Ground coffee falls into this container, which forms the lower half of a hand grinder and is also its foot on the table. It pushes up over a spigot 48.6 mm across and 12 mm long until it meets a shoulder 50 mm across; three pips stand 0.3 mm proud of the spigot, 8 mm below that shoulder, and the container must pull off with 5 to 20 N. Below the shoulder a dial and shaft end, 22 mm across, hang down 28 mm, at least 100 ml must remain under the spigot, and the grinder's height limit allows 98 mm in all; it is washed by hand, knocks about in travel bags where scratches should not show, and 40,000 are needed a year.

I make it 78 mm high with a 48.9 mm bore. Under the spigot that gives π/4 × 48.9² × 65.6 = 123 ml, and the hanging shaft end stays well clear of the floor.

The rim itself is the catch. The bore clears the spigot by 0.15 mm a side, so the pips push the thin wall 0.15 mm out of round and friction holds it, with no added part. This needs thin, springy sheet: 0.4 mm stainless 304, which also stands up to washing.

The blank is about 135 mm across, 2.7 times the cup, so it takes three draws with two anneals. The bottom corner has a 3 mm radius. A hammered pattern of 34 dimples a row is rolled into the outside to hide scratches. It fades out toward the rim, and the inside stays plain so that grounds tip out.

CAD program (CadQuery, mm):

```python
"""Cup, standing on Z = 0; its rim, at Z = cup_h, meets the spigot's shoulder."""

import cadquery as cq

sheet = 0.4
ridge, dimple = 0.15, 0.25  # the hammering raises ridges over the sheet and sinks dimples under them
wall = sheet + ridge
cup_hollow = 18
dimples_round, first_row, row_pitch = 34, 2, 4
cup_r, cup_h, cup_corner, rim_band = 25, 78, 3, 2.5  # the hammering fades out into a plain band at the rim


def hammered(section, rows, count, hollow):
    """A shell of this half section, with a ring of dimples at each row (radius, height, lean); every other ring is staggered."""
    step, across = 360 / count, 1 / (1 / hollow - 1 / rows[0][0])  # as deep across as along, so dimples meet in hexagons
    torus = cq.Solid.makeTorus(across - hollow, hollow, cq.Vector(across - dimple, 0, 0), cq.Vector(0, 0, 1))
    punch = cq.Workplane(obj=torus).intersect(cq.Workplane("XY").box(1, 7, 7)).val()
    punches = [
        punch.moved(
            cq.Location((0, 0, 0), (0, 0, 1), (k + n % 2 / 2 - 0.25) * step)
            * cq.Location((r, 0, z))
            * cq.Location((0, 0, 0), (0, 1, 0), tilt)
        )
        for n, (r, z, tilt) in enumerate(rows)
        for k in (0, 1)
    ]
    stave = section.revolve(step, (0, 0, 0), (0, 1, 0)).val().cut(*punches).clean()
    skin = [f for f in stave.Faces() if f.geomType() != "PLANE" or abs(f.normalAt().z) > 0.5]
    turns = [cq.Location((0, 0, 0), (0, 0, 1), k * step) for k in range(count)]
    shell = cq.Shell.makeShell([f.moved(turn) for turn in turns for f in skin])
    return cq.Workplane(obj=cq.Solid.makeSolid(shell))


rows = [(cup_r, z, 0) for z in range(first_row, cup_h, row_pitch)]
inner_corner = cup_corner - sheet

section = (
    cq.Workplane("XZ")
    .moveTo(0, 0)
    .lineTo(cup_r - cup_corner, 0)
    .tangentArcPoint((cup_corner, cup_corner))
    .lineTo(cup_r, cup_h - 2 * rim_band)
    .lineTo(cup_r - ridge, cup_h - rim_band)
    .lineTo(cup_r - ridge, cup_h)
    .lineTo(cup_r - wall, cup_h)
    .lineTo(cup_r - wall, cup_corner)
    .tangentArcPoint((-inner_corner, -inner_corner))
    .lineTo(0, sheet)
    .close()
)

result = hammered(section, rows, dimples_round, cup_hollow)
```
